- The rod is the backbone of a floor robot's bristle roller.
- Datum: outer face of the end bush; s runs inward along the axis.
- Bush 4 × 8 × 4 mm, from s 0 to 4, in a block that must push on and pull off by hand for clearing hair, yet not fall off. The block has a cavity 7.4 mm across down to s −4.9.
- A plastic core is moulded round the rod from s 7.6 to 169.1; the mould must grip both bare ends.
- The drive's socket supports the far end near s 170 and is closed at s 175.7.
- Turns at 700 rpm. A jam pulls 15 N sideways at the bristles, which clear their chamber by 1.8 mm.
- Damp dust and hair; 60,000 a year.

A straight round shaft needs no forming, so it is sawn from 4 mm drawn bar, 177.5 mm long. Stainless 303 does not rust into the bush when damp dust gets in, and it cuts easily.

With 15 N at mid-span over 168 mm, the bare rod bends 15 × 168³ / (48 × 193,000 × 12.6) = 0.6 mm, within the 1.8 mm of room. The core stiffens it further.

Only the bush end is ground, to 3.96 mm, over the 11 mm from its tip to just short of the core. That gives the bush 0.04 mm of running clearance and leaves the rest as drawn. With only 0.02 mm of room all round, a square sawn edge would catch in the bush whenever the block is pushed on, and could nick the O-ring. So the tip has a chamfer of 0.3 mm × 45°, which narrows its end to 3.36 mm.

Just outside the bush, from s −2.0 to −0.7, a groove 3 mm across takes an O-ring of 0.8 mm cord. The ring stands 0.3 mm proud all round, so it holds the block on but gives way to a pull. At the far end 4 mm of bare rod stand out of the plastic for the mould to hold.

The part in build123d (millimetres):

```python
"""Roller rod. It lies along z, which runs the same way as s; the bush's outer face, s 0, is at z -86.6."""

from build123d import *

DRAFT = 0.6
GRIP_D = 3
GRIP_W = 1.3
ROLLER_X = (-79, 77)
ROD_D = 4
ROD_X = (-91, 86.5)
ROD_GROOVE = -88.6


def disc(d, *centres):
    with BuildSketch() as shape:
        with Locations(*(centres or [(0, 0)])):
            Circle(d / 2)
    return shape.sketch


def prism(sketches, z0, z1, slope=DRAFT):
    """Sketches extruded from z0 to z1, narrowing on the way by the draft; a negative one widens them."""
    start, solids = Plane((0, 0, z0), z_dir=(0, 0, z1 - z0)), []
    for face in (f for s in (sketches if isinstance(sketches, list) else [sketches]) for f in s.faces()):
        solid = Solid.extrude(face.translate((0, 0, z0)), (0, 0, z1 - z0))
        sides = [f for f in solid.faces() if abs(f.normal_at().Z) < 0.5]
        solids.append(solid.draft(sides, start, slope) if slope else solid)
    return solids


def pad(sketches, z0, z1, slope=DRAFT):
    add(prism(sketches, z0, z1, slope))


def pocket(sketches, z0, z1, slope=DRAFT):
    add(prism(sketches, z0, z1, slope), mode=Mode.SUBTRACT)


with BuildPart() as rod:
    pad(disc(ROD_D - 0.04), ROD_X[0], ROLLER_X[0] - 1, 0)
    pad(disc(ROD_D), ROLLER_X[0] - 1, ROD_X[1], 0)
    pocket(disc(2 * ROD_D) - disc(GRIP_D), ROD_GROOVE, ROD_GROOVE + GRIP_W, 0)  # for an O-ring 3 x 0.8, which keeps the bearing block on
    chamfer(rod.edges().group_by(Axis.Z)[0], 0.3)  # leads the tip into the O-ring and the bush

result = rod.part
```
